Between a prosthetic hand's knuckle and its fingertip we need one link; the same one serves fingers and thumb. A hundred a year.

Datum: knuckle axis, x toward the wrist, z out of the finger's back. The fingertip's axis is parallel, at x = −23 mm. At both axes the neighbour is a fork with a 6.0 mm slot, cheeks of 6 mm radius, a flat underside at z = −6 and a 4.2 mm pin, flattened to 3.2 mm along x. Each joint must close by 85° and stop there, and stop when straight. For that, the hand has a bar over its slot, front face at x = 0, z = 6.7 to 9.4. The fingertip has shoulders at x = −18, z = 3.3 to 6.

A 0.9 mm tendon passes under both axes and a 1.0 mm elastic over them; both rise behind the knuckle. The tendon needs a 5 mm lever there through the whole swing. It can pull 100 N. Neighbouring fingers stand at 14 mm pitch.

The link has to guide two cords and give four stops. I print it in PLA on its flat underside, with no support in bores or tunnels.

Each end is a tongue 5.4 mm wide and 6 mm in radius, with a 4.6 mm bore. The body round it keeps 0.7 mm from the forks' rims, more than the pins' play, so the joint bears on its pin. The tendon lifts the knuckle against the pin's 3.2 mm side, so at 100 N the bore sees 100 / (3.2 x 5.4) = 5.8 MPa.

A slot round the knuckle's hub makes it a sheave of 4.6 mm radius. With half the cord added, the tendon's lever is 5.05 mm at every angle. Tunnels of 1.6 mm carry the cords between the joints.

A block up to z = 8.6 meets the hand's bar, and one ridge across the back, at x = −17.95, meets the fingertip's shoulders on both sides of the tongue. For closing, the body's underside ends 5.55 mm from each axis, where flats at 6 mm meet after 85°. A width of 11 mm leaves 3 mm between fingers.

The model, in CadQuery:

```python
"""Proximal."""

import math
import cadquery as cq

GAP = 0.3  # between printed faces that pass each other
FIT = 0.2  # a side, round pins and slides
TOUCH = 0.05  # left at a stop
PIN_D = 4.2
LEAD_IN = 0.3
PHALANX = 23  # knuckle to middle joint
JOINT_R = 6
FINGER_W, TONGUE_W = 11, 5.4
RIM_GAP = 0.7  # round each joint's rim; more than the pin's play of 0.45, so that the cords draw the joint onto its pin
CLOSED = 85  # degrees at each joint; a digit then takes up 14.8 mm of tendon
SHOULDER = JOINT_R * math.tan(math.radians(CLOSED / 2)) + TOUCH  # the closing stops
CORD_Z, TUNNEL_D = 4.1, 1.6  # elastic over the pins, tendon under them
SHEAVE_R, KNUCKLE_SHEAVE_R = 3.4, 4.6  # the knuckle bears the larger moment, and gives both cords a lever of 5 mm
TENDON_OUT, TENDON_IN = 3.5, 7  # the tendon's tunnel ends so far short of the middle joint, and of the knuckle
STOP_TOP, STOP_LONG = 8.6, 4.5
RIDGE_TOP, WING = 7, 5


def pin_hole(length, d=PIN_D):
    """The room for a snap pin along +y: the bore with its lead-in."""
    bore = d / 2 + FIT
    return (
        cq.Workplane("XY")
        .polyline([(0, -GAP), (bore + LEAD_IN + GAP, -GAP), (bore, LEAD_IN), (bore, length + GAP), (0, length + GAP)])
        .close()
        .revolve(360, (0, 0, 0), (0, 1, 0))
    )


def make_proximal():
    """Origin on the knuckle's axis; the middle joint lies at x = -PHALANX."""
    clear, ridge = JOINT_R + RIM_GAP, WING + TOUCH - PHALANX
    joints = [(-PHALANX, 0), (0, 0)]
    body = (
        cq.Workplane("XZ")
        .moveTo(-clear, RIDGE_TOP)
        .threePointArc((-PHALANX / 2 - 1, JOINT_R + GAP), (ridge, RIDGE_TOP))
        .lineTo(ridge, 0)
        .lineTo(JOINT_R + GAP - PHALANX, 0)
        .lineTo(SHOULDER - PHALANX, -JOINT_R)
        .lineTo(-SHOULDER, -JOINT_R)
        .lineTo(-JOINT_R - GAP, 0)
        .lineTo(-clear, 0)
        .close()
        .extrude(FINGER_W / 2, both=True)
        .cut(cq.Workplane("XZ").pushPoints(joints).circle(clear).extrude(FINGER_W, both=True))
    )
    height = JOINT_R + RIDGE_TOP + 0.2
    section = (
        cq.Workplane("YZ")
        .center(0, height / 2 - JOINT_R)
        .rect(FINGER_W, height)
        .extrude(-PHALANX)
        .edges("|X and >Z")
        .fillet(3.8)
        .edges("|X and <Z")
        .chamfer(0.8)
    )
    tongues = (
        cq.Workplane("XZ")
        .center(-PHALANX / 2, 0)
        .slot2D(PHALANX + 2 * JOINT_R, 2 * JOINT_R)
        .extrude(TONGUE_W / 2, both=True)
        .faces("|Y")
        .edges()
        .chamfer(LEAD_IN)
    )
    # the block that meets the knuckle bar
    stop = (
        cq.Workplane("XZ")
        .polyline([(-TOUCH, 5), (-TOUCH, STOP_TOP), (-STOP_LONG, STOP_TOP), (-2.6 * STOP_LONG, 5.6), (-2.6 * STOP_LONG, 5)])
        .close()
        .extrude(TONGUE_W / 2, both=True)
        .edges(cq.selectors.NearestToPointSelector((-STOP_LONG, 0, STOP_TOP)))
        .fillet(5)
        .edges()
        .filter(lambda e: abs(e.Center().y) > 1 and e.Center().z > 7)
        .fillet(0.5)
    )
    hole = pin_hole(TONGUE_W)
    # the tendon's tunnel
    tendon = cq.Workplane("YZ", origin=(-TENDON_IN + 1, 0, -CORD_Z)).circle(TUNNEL_D / 2).extrude(-PHALANX)
    # the elastic's rises to the knuckle's sheave
    low, high = cq.Vector(-PHALANX, 0, CORD_Z), cq.Vector(0, 0, KNUCKLE_SHEAVE_R + TUNNEL_D / 2 + TOUCH)
    elastic = (
        cq.Workplane(cq.Plane((low + high) * 0.5, (0, 1, 0), high - low))
        .circle(TUNNEL_D / 2)
        .extrude(PHALANX / 2 + JOINT_R, both=True)
    )
    # a slot round each hub makes it a sheave: the cords keep their lever, and pass under the knuckle bar
    slot = TUNNEL_D / 2 + TOUCH
    hubs = (
        cq.Workplane("XZ")
        .circle(KNUCKLE_SHEAVE_R)
        .moveTo(-PHALANX, 0)
        .circle(SHEAVE_R)
        .extrude(TONGUE_W, both=True)
    )
    sheaves = (
        cq.Workplane("XZ")
        .moveTo(JOINT_R, 0)
        .rect(2 * JOINT_R, 3 * JOINT_R)
        .extrude(slot, both=True)
        .moveTo(JOINT_R - TENDON_IN, slot - CORD_Z - JOINT_R / 2)
        .rect(2 * JOINT_R, JOINT_R)
        .extrude(slot, both=True)
        .moveTo(-PHALANX - JOINT_R, CORD_Z - JOINT_R)
        .rect(2 * JOINT_R, 2 * JOINT_R)
        .extrude(slot, both=True)
        .moveTo(TENDON_OUT - PHALANX - JOINT_R, -CORD_Z - JOINT_R / 2)
        .rect(2 * JOINT_R, JOINT_R)
        .extrude(slot, both=True)
        .cut(hubs)
    )
    return (
        body.intersect(section)
        .union(tongues)
        .union(stop)
        .cut(hole.translate((0, -TONGUE_W / 2, 0)))
        .cut(hole.translate((-PHALANX, -TONGUE_W / 2, 0)))
        .cut(tendon)
        .cut(elastic)
        .cut(sheaves)
    )


result = make_proximal()
```
